- The radiation shield of a cryopump is a copper pot, 186 mm inside, with a floor only 1 mm thick. This part reinforces that floor against knocks in handling and transport, and helps carry heat to the middle.
- It lies flat on the floor's upper side.
- Under the floor is the cold face, 78 mm across. Up to 14.4 W flows inward to it at about 80 K.
- The floor has a 46 mm centre hole, which must stay open, and six M3 screws on a 68 mm circle, 60° apart. Their 7 mm spring washers bear on this part.
- A 12 mm purge hole lies 78 mm from the centre and must stay free.
- Added mass slows the cooldown, which has about 40 W to work with and a target of 90 minutes.
- High vacuum, water vapour. 400 a year.

The floor needs thickness near its fixing, not all the way out, so I add a flat disc there and leave the pot thin. It is 2 mm OFHC copper, laser-cut and nickel-plated. A flat outline with round holes needs no tool.

Soldered together, floor and disc act as a 3 mm plate, 27 times as stiff in bending as 1 mm alone.

Heat gains too. Between radius 70 and 39 mm the bare floor would drop 14.4 × ln(70 / 39) / (2π × 500 × 0.001) = 2.7 K. Three times the thickness brings that to 0.9 K. Copper also shrinks with the floor, so cooling does not bow the pair.

The disc is 140 mm across, which stops 2 mm short of the purge hole. It weighs 0.25 kg and takes 18 kJ to cool, about 7.5 minutes at 40 W.

The centre hole repeats the floor's 46 mm, and six 3.4 mm holes pass the M3 screws, which clamp disc and floor to the cold face together.

The part in FreeCAD (millimetres):

```python
"""Shield doubler."""

from math import cos, radians, sin

import FreeCAD as App
import Part
from FreeCAD import Vector


def around(r, count, start=0, at=(0, 0)):
    angles = [radians(start + 360 * k / count) for k in range(count)]
    return [(at[0] + r * cos(a), at[1] + r * sin(a)) for a in angles]


CLEAR = {3: 3.4, 4: 4.5, 5: 5.5}
SHIELD_SCREWS = around(34, 6, 30)
SHIELD_HOLE = 46
DOUBLER_D, DOUBLER_T = 140, 2  # stiffens the shield's floor against knocks
DOUBLER_HOLES = [(0, 0, SHIELD_HOLE), *[(*at, CLEAR[3]) for at in SHIELD_SCREWS]]


def drill(shape, spots, d, start, end):
    """Holes at the spots, between two heights."""
    holes = [Part.makeCylinder(d / 2, abs(end - start), Vector(u, v, min(start, end))) for u, v in spots]
    return shape.cut(holes)


part = Part.makeCylinder(DOUBLER_D / 2, DOUBLER_T)
for x, y, d in DOUBLER_HOLES:
    part = drill(part, [(x, y)], d, 0, DOUBLER_T)

result = part
Part.show(result)
```
